The front axle beam of a camera dolly swings 38° each way under the chassis. This part is the pivot fixed to the beam. Heights are from the beam's top face.

- Below: the beam's 2.3 mm web, with a 12.7 mm bore and four clearance holes on a 19.56 mm circle for 6-32 screws, 6.35 mm long, from underneath.
- Above: a flat aluminium block whose underside must sit at 4.5 mm. Its 12.7 mm bore is free for the first 5.2 mm of height.
- A 1/4-20 clamping bolt rises through the axis from under the web and must not turn with the knob above.
- The chassis channel, 33.5 mm wide inside, comes down around the part.
- Clamping force about 790 N; tipping moment up to 7.3 N·m.
- 200 a year.

The tipping moment sets the flange. At 31 mm diameter it needs 7,300/15.5 = 471 N to stay seated, and the bolt gives 790 N. It also leaves 1.25 mm to each side of the channel.

I turn the part from stainless 303, which wears well against the aluminium block. The flange is 4.5 mm thick, as the block's height asks. A 12.64 mm pilot fills the beam's web below. A kingpin of the same diameter rises 4.5 mm into the block, with 0.06 mm of play and 0.7 mm left above it.

The 1/4-20 thread runs through the full 11.3 mm, so the bolt can be locked in it while the knob turns. Four 6-32 threads go through the flange, and the screws engage about 4 mm.

The part in build123d (millimetres):

```python
"""Pivot plate."""

from functools import cache
from math import cos, pi
from build123d import *

UNC6 = (3.5, 25.4 / 32)  # 6-32
QUARTER = (6.35, 25.4 / 20)  # 1/4-20
EDGE = 0.3  # lead-in chamfer
WALL = 2.3
HUB_R = 19.56 / 2  # the 0.770 inch hub circle
HUB = HUB_R * cos(pi / 4)
SPACER_D = 31
SPACER_T = 4.5
KINGPIN_D = 12.64
KINGPIN_H = 4.5
SIDES = (-1, 1)


def square(half):
    return [(i * half, j * half) for i in SIDES for j in SIDES]


def outline(points, plane=Plane.XZ):
    with BuildSketch(plane) as sketch:
        with BuildLine():
            Polyline(*points, close=True)
        make_face()
    return sketch.sketch


@cache
def make_pivot_plate():
    """The round threaded plate on the front beam; its kingpin turns in the aluminium block above"""
    pin, foot, top = KINGPIN_D / 2, -WALL, SPACER_T + KINGPIN_H
    with BuildPart() as part:
        revolve(outline([(0, foot), (pin - EDGE, foot), (pin, foot + EDGE), (pin, 0), (SPACER_D / 2, 0), (SPACER_D / 2, SPACER_T), (pin, SPACER_T),
                         (pin, top - EDGE), (pin - EDGE, top), (0, top)]), Axis.Z)
        Hole(QUARTER[0] / 2)
        with Locations(square(HUB)):
            Hole(UNC6[0] / 2)
    return part.part


result = make_pivot_plate()
```
